The shank of our walking trainer is a rectangular bar, 45 mm wide and 15 mm thick, beside the calf. We need a piece that covers the bar where the calf cuff is fixed, and gives that cuff its seat. The cuff's metal bracket has a flat 20 mm wide, which must lie 8 mm off the bar's leg-side face. Two M5 screws hold it, 120.5 and 145.5 mm below the knee. The bar is a tube with 1.5 mm walls: the screws pass through this piece and the bar's near wall into a tapped aluminium stem inside. At peak the cuff pushes 110 N fore and aft, and the screws must not work loose. Nuts on the bar end 95 mm below the knee, and a sliding collar comes up to 245 mm. The piece goes on from the bar's lower end. It lies near skin and clothing and is wiped often. We need 60 a year and can't pay for a mould.

Screws stay tight only if what they clamp is solid. So this is a sleeve round the bar with a solid land on its back: 20 mm wide, 8 mm deep, reaching from the cuff's flat right down to the bar. Both 5.5 mm screw holes go through that land. Even a solid land of PA12 creeps under a steady load, so the screws will lose part of their tension. They therefore go in with medium threadlocker, which keeps them from turning out of the stem.

Everywhere else the sleeve has 0.3 mm of play, so it slides up from the lower end over a bar that varies a little. The walls are 4.2 mm at the sides and 3.7 mm on the outer face.

It is 47 mm long, from 104 to 151 mm below the knee, which covers both screws and stays clear of the nuts and the collar. The leg-side edges have 5 mm chamfers, since they face the calf; the long outer edges are rounded to 1.5 mm. The outer rims at both ends are rounded to 1 mm, since square ones can scratch skin and catch clothing.

With no mould to pay for, it is sintered in PA12, then smoothed and painted so that it wipes clean.

The part in FreeCAD (millimetres):

```python
"""Calf cover. A sleeve on the shank bar; its back is the calf cuff's seat.

Y points up the shank from the knee's centre, so places below the knee are negative.
Z points away from the leg; the bar's leg-side face is at z = 6, the cuff's seat at z = -2.
"""

import FreeCAD as App
import Part
from FreeCAD import Vector

CLEAR = {3: 3.4, 4: 4.5, 5: 5.5, 6: 6.6}
PAD_T = 0.5
FRAME_T = 3
CAM_T = 6
SECTOR_T = 8
SECTOR_Z = FRAME_T + CAM_T + PAD_T
TUBE = (45, 15, 1.5)
SHANK_Z = SECTOR_Z + SECTOR_T / 2
CALF_COVER, CALF_COVER_Y, CUFF_SEAT_Z = (54, 25), (-104, -151), -2
CUFFS = {"thigh": (66, 72, 50, 86), "calf": (53, 47, 25, -133), "ankle": (39, 44, 25, -322)}
CUFF_FLAT = 20
CUFF_PITCH = 25


def bores(points, d, z0, z1):
    """Upright cylinders between two heights."""
    return [Part.makeCylinder(d / 2, abs(z1 - z0), Vector(x, y, min(z0, z1))) for x, y in points]


def block(x, y, z):
    """A box between two values on each axis."""
    return Part.makeBox(*(abs(v[1] - v[0]) for v in (x, y, z)), Vector(min(x), min(y), min(z)))


CUFF_SCREWS = {size: [(0, y + s * CUFF_PITCH / 2) for s in (-1, 1)] for size, (*_, y) in CUFFS.items()}


def tube_room(y0, y1, play):
    w, h, _ = TUBE
    return block((-w / 2 - play, w / 2 + play), (y0, y1), (SHANK_Z - h / 2 - play, SHANK_Z + h / 2 + play))


def long_edges(shape, z):
    """The cover's edges along Y at one height."""
    middle = sum(CALF_COVER_Y) / 2
    return [e for e in shape.Edges
            if abs(e.CenterOfMass.z - z) < 1e-3 and abs(e.CenterOfMass.y - middle) < 1e-3]


half, face = CALF_COVER[0] / 2, CALF_COVER[1]
part = block((-half, half), CALF_COVER_Y, (CUFF_SEAT_Z, face))
part = part.makeChamfer(5, long_edges(part, CUFF_SEAT_Z))
part = part.makeFillet(1.5, long_edges(part, face))
part = part.cut(tube_room(*CALF_COVER_Y, 0.3))
land = block((-CUFF_FLAT / 2, CUFF_FLAT / 2), CALF_COVER_Y, (CUFF_SEAT_Z, SHANK_Z - TUBE[1] / 2))
part = part.fuse(land).removeSplitter()
# The outer rims at both ends; rounded after the land, whose square ends would fill them again
ends = sorted(part.Faces, key=lambda f: f.CenterOfMass.y)
part = part.makeFillet(1, [e for end in (0, -1) for e in ends[end].OuterWire.Edges])
part = part.cut(bores(CUFF_SCREWS["calf"], CLEAR[5], CUFF_SEAT_Z, SHANK_Z))

result = part
Part.show(result)
```
